- Closes the service opening in the end of a robot's wrist. Dealers pull it out to reach the screws inside and push it back, without tools.
- Datum: the opening's axis; z = 0 on the ledge inside it, plus outward.
- Opening: Ø40 above the ledge, Ø36 through it. The ledge is 3 thick, so its back is at z −3.
- The shell round the opening is curved, and its rim rises and falls a little, from roughly 4 to 5.5 above the ledge.
- Behind the ledge lie wires and a plug. Stay in front of z −6.
- It carries no load, but must stay in while the wrist swings at 180°/s in any position.
- Coffee, steam, daily wiping, 0 to 50 °C.
- 1,500 a year.

Something that snaps in and out by hand, and takes steam, asks for a soft material that heat does not harm. I press it from silicone in a two-part mould.

A Ø39.6 head rests on the ledge. Below it a Ø36 neck fills the hole, and behind the ledge a bead of Ø37 holds it in, 0.5 mm proud all round. The bead tapers to Ø35 at its end, so it finds the hole and squeezes through.

The back is hollow to about Ø30. That leaves a skirt roughly 3 mm thick, which can fold inward as the bead passes; a solid plug would have to be crushed through. The hollow's open end also lets the part come off its core. The bead ends at z −5, clear of the wires. The top is a low dome, 5.5 mm above the ledge, and its edge slopes down toward the shell's uneven rim.

The head alone couldn't be pulled out by hand. Its edge ends 3 mm above the ledge, so it lies 1 to 2.5 mm below the rim, with a gap of only 0.2 mm round it, and fingers find no hold. So a rib to pinch stands on the dome, in one piece with it: 18 mm long, 4 mm thick and 8 mm high. That length keeps it on the dome's flat middle, which is Ø20.

CAD program (FreeCAD, mm):

```python
"""Badge. The ledge, z = 0 in the brief, lies at z = 34 here; plus is outward."""

import FreeCAD as App
import Part
from FreeCAD import Vector


def half_section(profile):
    """Corners (diameter, z) of a turned section as a face in the XZ plane."""
    points = [Vector(d / 2, 0, z) for d, z in profile]
    return Part.Face(Part.makePolygon(points + points[:1]))


BADGE_D, BADGE_BORE, BADGE_SEAT, BADGE_LIP, BADGE_TOP = 40, 36, 34, 3, 39  # SEAT (the ledge) and TOP are heights in z
RIB_LENGTH, RIB_T, RIB_H = 18, 4, 8  # the rib that fingers pinch, on the dome's flat middle


def make_badge():
    under = BADGE_SEAT - BADGE_LIP
    # a bead snaps behind the ledge
    section = half_section([
        (0, BADGE_TOP + 0.5), (20, BADGE_TOP + 0.5), (BADGE_D - 3, BADGE_TOP - 1),
        (BADGE_D - 0.4, BADGE_TOP - 2), (BADGE_D - 0.4, BADGE_SEAT), (BADGE_BORE, BADGE_SEAT),
        (BADGE_BORE, under), (BADGE_BORE + 1, under), (BADGE_BORE + 1, under - 0.8),
        (BADGE_BORE - 1, under - 2), (BADGE_BORE - 5, under - 2), (BADGE_BORE - 6, BADGE_TOP - 3),
        (0, BADGE_TOP - 2),
    ])
    badge = section.revolve(Vector(0, 0, 0), Vector(0, 0, 1), 360)

    rib = Part.makeBox(RIB_LENGTH, RIB_T, RIB_H, Vector(-RIB_LENGTH / 2, -RIB_T / 2, BADGE_TOP + 0.5))
    upright = [e for e in rib.Edges if e.BoundBox.ZLength > RIB_H / 2]
    rib = rib.makeFillet(1, upright)
    return badge.fuse(rib).removeSplitter()


result = make_badge()
Part.show(result)
```
